This is the top plate of a robot's lift, on which 1,200 kg rests, spread over its surface. From its centre, y to the rear, three 60 mm columns support it at (0, 198), (128, -24) and (-128, -24), each with three M6 threads on a 47 mm circle, the first to the rear. Two steel ribs, 10 mm thick and 128 mm apart, are welded lengthwise underneath. Loads are centred by two cones with M6 screws at (110, 240) and (-110, -240), and a camera below looks up at (150, 290). A bellows of 398 x 698 mm hangs from the plate by magnets, and carts' rails stand 452 mm apart on either side. Make 100 a year for dry indoor use.

The plate is 400 x 700 mm with 20 mm corners. It covers the bellows by 1 mm all round and leaves 26 mm a side to the rails.

The ribs stiffen it lengthwise but rest on no column, so its thickness follows from the plate between them and the two front columns. Each of these bears 11.8 kN x 198 / 222 / 2 = 5.26 kN, 59 mm from the side of a rib. Spread over 60 + 2 x 59 = 178 mm of plate, that bends it with about 163 MPa at 8 mm, and S235 yields at 235. The sides reach 131 mm past the ribs, and a pressure of 11.8 kN / 0.28 m² bends them with only 34 MPa. That thickness also takes the countersunk M6 heads of the nine column screws, so none of them stands proud under a load.

The cones' screws pass plain 6.6 mm holes. A 60 mm opening gives the camera its view.

S235 welds to the ribs and holds the bellows' magnets, which aluminium wouldn't. The blank is laser-cut, drilled and countersunk, and powder-coated once the ribs are on.

The model, in FreeCAD:

```python
"""Platform."""

from math import cos, radians, sin

import FreeCAD as App
import Part
from FreeCAD import Vector

PIVOT_Y = 210
LIFT_Y = 60
MODULE = 2
IDLER_TEETH = 108
SCREW_TEETH = 40
SCREW_R, SCREW_ANGLES = MODULE * (IDLER_TEETH + SCREW_TEETH) / 2, (90, 210, 330)
JACKS = [(SCREW_R * cos(radians(a)), LIFT_Y + SCREW_R * sin(radians(a))) for a in SCREW_ANGLES]
COLUMN_PCD = 47
PLATFORM_Y = PIVOT_Y - 200
PLATFORM = (400, 700, 20)
PLATFORM_T = 8
LOCATORS = [(s * 110, PLATFORM_Y + s * 240) for s in (-1, 1)]
CART_CAMERA = (150, 300)


def circle_of(pcd, count, start=45, about=(0, 0)):
    return [(about[0] + pcd / 2 * cos(radians(start + 360 * k / count)), about[1] + pcd / 2 * sin(radians(start + 360 * k / count))) for k in range(count)]


def shifted(points, by):
    return [(x + by[0], y + by[1]) for x, y in points]


PLATFORM_SCREWS = [p for jack in JACKS for p in circle_of(COLUMN_PCD, 3, 90, jack)]


def holes(d, points, start=-200, end=200):
    return [Part.makeCylinder(d / 2, end - start, Vector(x, y, start)) for x, y in points]


def rounded(w, h, r, t):
    box = Part.makeBox(w, h, t, Vector(-w / 2, -h / 2, 0))
    corners = [e for e in box.Edges if abs(e.BoundBox.ZLength - t) < 0.01]
    return box.makeFillet(r, corners)


def countersunk(d, points, z):
    """Clearance holes for ISO 10642 screws."""
    hole_r = {5: 5.5, 6: 6.6, 8: 9}[d] / 2
    head_r = 1.12 * d
    sink = head_r - hole_r  # 90 degree countersink
    tools = []
    for x, y in points:
        hole = Part.makeCylinder(hole_r, z + 1, Vector(x, y, -1))
        head = Part.makeCone(hole_r, head_r, sink, Vector(x, y, z - sink))
        tools.append(hole.fuse(head))
    return tools


def make_platform():
    p = rounded(*PLATFORM, PLATFORM_T)
    p = p.cut(countersunk(6, shifted(PLATFORM_SCREWS, (0, -PLATFORM_Y)), PLATFORM_T))
    p = p.cut(holes(6.6, shifted(LOCATORS, (0, -PLATFORM_Y))))
    p = p.cut(holes(60, shifted([CART_CAMERA], (0, -PLATFORM_Y))))
    return p.removeSplitter()


result = make_platform()
Part.show(result)
```
